A 145 g battery is strapped down on a drone's flat deck, and needs something under it that grips and keeps it off the screw heads. In a hard climb it presses with 8 N.

Origin at the deck's centre, y toward the tail, mm. Screw heads, 3.5 across and 1.3 high, stand at (0, ±18.03), (±18.03, 0) and (0, -30). Strap anchors begin at x ±21.4. A plug clamp begins at y 57. The deck has openings whose nearest corners are at (±7.5, -28), (±19, -23.2), (±7.5, 28) and (±14, 25.3). From y 39 to 56 it is a strip only 14 wide.

The drone is kept in damp vans. Quantity: 1,500 a year.

The pad must be thicker than the 1.3 mm screw heads, or the battery rocks on them. Chloroprene rubber sheet 2 mm thick leaves 0.7 mm over them, grips the pack and bears damp. It is self-adhesive and die cut.

The outline follows the solid deck. It is 26 mm wide in the middle, which keeps it 3.3 mm from the side screw heads, and tapers to 14 mm at the front. Behind y 27 it narrows to 11 mm, so that it stays on the 14 mm strip, and it ends at y 52, 5 mm before the plug clamp. The long tail supports the pack over 77 mm.

Two 5 mm holes clear the screw heads at (0, ±18.03). About 1,480 mm² remains, so 8 N presses with only 5.4 kPa.

The model, in build123d:

```python
"""Battery pad."""

import math
from build123d import *

STACK = 25.5 / math.sqrt(2)  # the 25.5 mm board pattern, turned by 45 degrees
BATTERY_PAD_SIDE = [(7, -25, 2), (13, -17, 4), (13, 20, 4), (5.5, 27, 4), (5.5, 52, 2)]
BATTERY_PAD_T, BATTERY_PAD_HOLE_D = 2, 5


def polygon(points, plane=Plane.XY, radii=None):
    """A face through the points; a third number in a point, or radii, rounds that corner."""
    with BuildSketch(plane) as sketch:
        with BuildLine():
            Polyline(*(point[:2] for point in points), close=True)
        make_face()
        for point, radius in zip(points, radii or [sum(point[2:]) for point in points]):
            if radius:
                fillet(sketch.vertices().sort_by_distance((*point[:2], 0))[0], radius)
    return sketch.sketch.face()


BATTERY_PAD_HOLES = [(0, STACK), (0, -STACK)]
BATTERY_PAD_OUTLINE = BATTERY_PAD_SIDE + [(-x, y, r) for x, y, r in BATTERY_PAD_SIDE[::-1]]

with BuildPart() as pad:
    extrude(polygon(BATTERY_PAD_OUTLINE), BATTERY_PAD_T)
    with Locations(*BATTERY_PAD_HOLES):
        Hole(BATTERY_PAD_HOLE_D / 2)

result = pad.part
```
